This plate drives a toy's 92 mm mecanum wheel and carries the inboard ends of its rollers. Take the axle and the wheel's middle plane as datum, and look from the hull. The steel shaft ends in a hexagon 6 mm across flats and 6 mm long, whose face lies 1.3 mm from the middle plane; an M2 screw reaches it from outside. Nine 2 mm pins, 46 mm long and one at 0°, cross the middle plane at radius 37.3 mm, 45° to the axle, hullward ends leading clockwise. The rollers' cores end 18.7 mm along the pins. The outboard plate sends three 2.3 mm screws through at radius 15 mm, at 0, 120 and 240°. It has a 3.2 mm hole at radius 16 mm and 180°, and a sprue stub at radius 10 mm, 30° clockwise. Stall torque is 0.18 N m, and a roller's end may bring 100 N. Yearly need: 200,000.

Torque enters at a small hexagon and leaves at nine pins, so the middle of the plate matters most. A hub 10.4 mm across holds a hexagonal socket with 0.1 mm of play at its floor. Six braces, 1.3 mm thick, tie the hub to the dish wall. The shaft's face stops on the 1.3 mm floor, where the M2 screw clamps it.

I mould the plate in ABS. The slanting pins lie in seats that open toward the middle plane, so that no slides are needed, and nine arms support them. Flat faces at 18.9 mm along the pins take the rollers' end thrust.

Three 5 mm bosses have 1.8 mm pilots, in which the screws form their own threads. A 3 mm peg fits the outboard plate's hole and fixes the one position in which that plate's sprue stub finds its 4.5 mm relief hole. Ribs and bosses have 0.4 mm fillets at their roots.

CAD program (FreeCAD, mm):

```python
"""Inner plate B."""

import math

import FreeCAD as App
import Part
from FreeCAD import Vector

THIN = 1.3
DRAFT = 1.0
WALL_FILLET, RIB_FILLET = 0.75, 0.4  # in the corners between walls, and at the roots of ribs and bosses
PILOT = 1.8
CLEAR = 2.5
BOSS = 5.0
PIN_SEAT = 2.06
ROLLERS = 9
ROLLER_CIRCLE = 37.3
ROLLER_PIN = 46
TIP_AT, TIP_R, THRUST_AT = 21.3, 4.6, 18.9  # along the roller's pin
DISH_R, DISH_TOP, PLATE_R = 22.4, 20, 34.5
ARM = [(-4.8, -4.8, 4.6), (16, -4.6, 26), (34, 4.2, 4), (24, 15.4, 4), (6.5, 5.4, 8), (-4.8, 4.8, 4.6)]  # from its tip toward the hub
ARM_SWEEP, ARM_BANK, ARM_RISE, ARM_UNDER, ARM_EDGE = 48.5, 9, 1.5, 3.6, 2.6
PLATE_SCREW_R = 15
PLATE_PEG_R = 16
PLATE_GATE_R, GATE_RELIEF = 10, 4.5  # the outer plate's sprue, and the hole in the inner plate that takes its stub
HEX = 6
HEX_LENGTH = 6
X, Y, Z = Vector(1, 0, 0), Vector(0, 1, 0), Vector(0, 0, 1)


def slope(angle):
    return math.tan(math.radians(angle))


def polar(radius, angle):
    return radius * math.cos(math.radians(angle)), radius * math.sin(math.radians(angle))


def rect(x0, x1, y0, y1):
    return [(x0, y0), (x1, y0), (x1, y1), (x0, y1)]


def outline(points, inset, height):
    """A closed wire from counterclockwise corners (x, y, radius), with its sides moved in by inset."""
    spots = [Vector(p[0], p[1], height) for p in points]
    ways = [(b - a).normalize() for a, b in zip(spots, spots[1:] + spots[:1])]
    turns = []
    for k, spot in enumerate(spots):
        u, v = ways[k - 1], ways[k]
        sine = u.cross(v).z
        spot = spot + (v - u) * (inset / sine)
        if len(points[k]) < 3:
            turns.append([spot])
            continue
        radius = points[k][2] - inset * math.copysign(1, sine)
        reach = radius * math.tan(u.getAngle(v) / 2)
        start = spot - u * reach
        centre = start + Vector(-u.y, u.x, 0) * math.copysign(radius, sine)
        turns.append([start, centre + (spot - centre).normalize() * radius, spot + v * reach])
    edges = []
    for before, turn in zip(turns[-1:] + turns[:-1], turns):
        edges.append(Part.makeLine(before[-1], turn[0]))
        if len(turn) == 3:
            edges.append(Part.Arc(*turn).toShape())
    return Part.Wire(edges)


def pad(points, levels):
    """A drafted or bevelled extrusion: the outline at each level (height, inset)."""
    return Part.makeLoft([outline(points, inset, height) for height, inset in levels], True, True)


def taper(points, start, end, draft=DRAFT):
    """An extrusion that narrows from start to end; with a negative draft it widens."""
    return pad(points, [(start, 0), (end, abs(end - start) * slope(draft))])


def turned(profile):
    """A profile (radius, height) revolved about z."""
    points = [Vector(r, 0, h) for r, h in profile]
    return Part.Face(Part.makePolygon(points + points[:1])).revolve(Vector(), Z, 360)


def around(solid, count):
    """Copies evenly spaced about z."""
    return [solid.rotated(Vector(), Z, 360 / count * k) for k in range(count)]


# The dish, its nine swept arms and the open seats of the pins
axis = App.Placement(Vector(ROLLER_CIRCLE, 0, 0), App.Rotation(X, -45))
seat = PIN_SEAT / 2 + 0.02

blade = App.Placement(
    axis.multVec(Vector(0, 0, TIP_AT)),
    App.Rotation(Z, 180 + ARM_SWEEP) * App.Rotation(X, -ARM_BANK) * App.Rotation(Y, -ARM_RISE),
)
arm = Part.Face(outline(ARM, 0, -ARM_UNDER)).extrude(Vector(0, 0, TIP_R + ARM_UNDER))
arm = arm.makeFillet(ARM_EDGE, [e for e in arm.Edges if abs(e.CenterOfMass.z) > 1])  # round its top and its underside
arm = arm.transformed(blade.toMatrix())

room = taper([(-9.8, 12), (-7.5, -7.5, 6.8), (7.5, -7.5, 6.8), (9.8, 12)], THRUST_AT, 4, -5)
room = room.transformed(axis.toMatrix())

corner = [axis.multVec(Vector(0, y, z)) for y, z in ((-seat, 15), (-seat, ROLLER_PIN / 2 + 0.1), (seat, ROLLER_PIN / 2 + 0.1))]
side = [(p.y, p.z) for p in corner] + [(corner[2].y + 0.15, 6), (corner[0].y, 6)]
slot = Part.Face(Part.makePolygon([Vector(30, y, z) for y, z in side + side[:1]])).extrude(Vector(15, 0, 0))
slot = slot.common(pad(rect(ROLLER_CIRCLE - seat + 0.02, ROLLER_CIRCLE + seat - 0.02, 0, 25),
                       [(18, 0), (13, -0.055), (12, -0.6), (5, -0.68)]))  # its mouth is flared

part = turned([(0, 0), (PLATE_R - 3, 0), (PLATE_R - 3, 14.4), (PLATE_R - 0.3, 14.4), (PLATE_R, 16.2),
               (DISH_R + 5, DISH_TOP - 1.4), (DISH_R + 1.1, DISH_TOP), (0, DISH_TOP)])
part = part.multiFuse(around(arm, ROLLERS)).removeSplitter()

back = turned([(DISH_R + 0.9, -1), (PLATE_R, -1), (PLATE_R - 1.2, 15.2), (DISH_R + THIN, DISH_TOP - 2.2)])
back = back.makeFillet(WALL_FILLET, [e for e in back.Edges if e.CenterOfMass.z > DISH_TOP - 2.3])
depth = DISH_TOP + 3 - THIN
well = Part.makeCone(DISH_R - 0.35, DISH_R - 0.35 + depth * slope(DRAFT), depth, Vector(0, 0, THIN))
well = well.makeFillet(WALL_FILLET, [e for e in well.Edges if e.CenterOfMass.z < THIN + 0.1])
part = part.cut([back, well])
part = part.cut(around(room, ROLLERS) + around(slot, ROLLERS))
part = part.mirror(Vector(), Y)

# Ribs and bosses, with a fillet wherever they meet the dish or each other
hub = Part.makeCone(5.2, 5.2 - 11 * slope(DRAFT), 11, Vector(0, 0, 1))
boss = Part.makeCone(BOSS / 2 + 7.5 * slope(0.6), BOSS / 2, 7.5, Vector(PLATE_SCREW_R, 0, 1))
brace = taper(rect(4.4, DISH_R + 0.2, -THIN / 2, THIN / 2), 8.4, 1, -0.6)
part = part.multiFuse([hub] + around(boss, 3) + around(brace, 6)).removeSplitter()
roots = []
for edge in part.Edges:
    middle = edge.CenterOfMass
    # the longer edges run round the dish, between the braces
    if 1.2 < middle.z < 8 and math.hypot(middle.x, middle.y) < DISH_R and edge.Length < 18:
        roots.append(edge)
part = part.makeFillet(RIB_FILLET, roots)

# The peg
part = part.fuse(Part.makeCylinder(1.5, 2.2, Vector(-PLATE_PEG_R, 0, -1.2))).removeSplitter()

# The holes for thread-forming screws, with their lead-in
r = PILOT / 2 + 0.04
pilot = turned([(0, 0), (r + 0.3, 0), (r, 0.4), (r - 9 * slope(0.55), 9), (0, 9)])
pilot = pilot.translated(Vector(PLATE_SCREW_R, 0, 0))
gate = Part.makeCylinder(GATE_RELIEF / 2, 3, Vector(*polar(PLATE_GATE_R, -30), -1))
part = part.cut([Part.makeCylinder(CLEAR / 2, 3, Vector(0, 0, -1)), gate] + around(pilot, 3))

corner = (HEX + 0.1) / 2 / math.cos(math.radians(30))
part = part.cut(pad([polar(corner, 60 * k) for k in range(6)], [(THIN, 0), (THIN + HEX_LENGTH, -0.06), (12, -0.5)]))

result = part
Part.show(result)
```
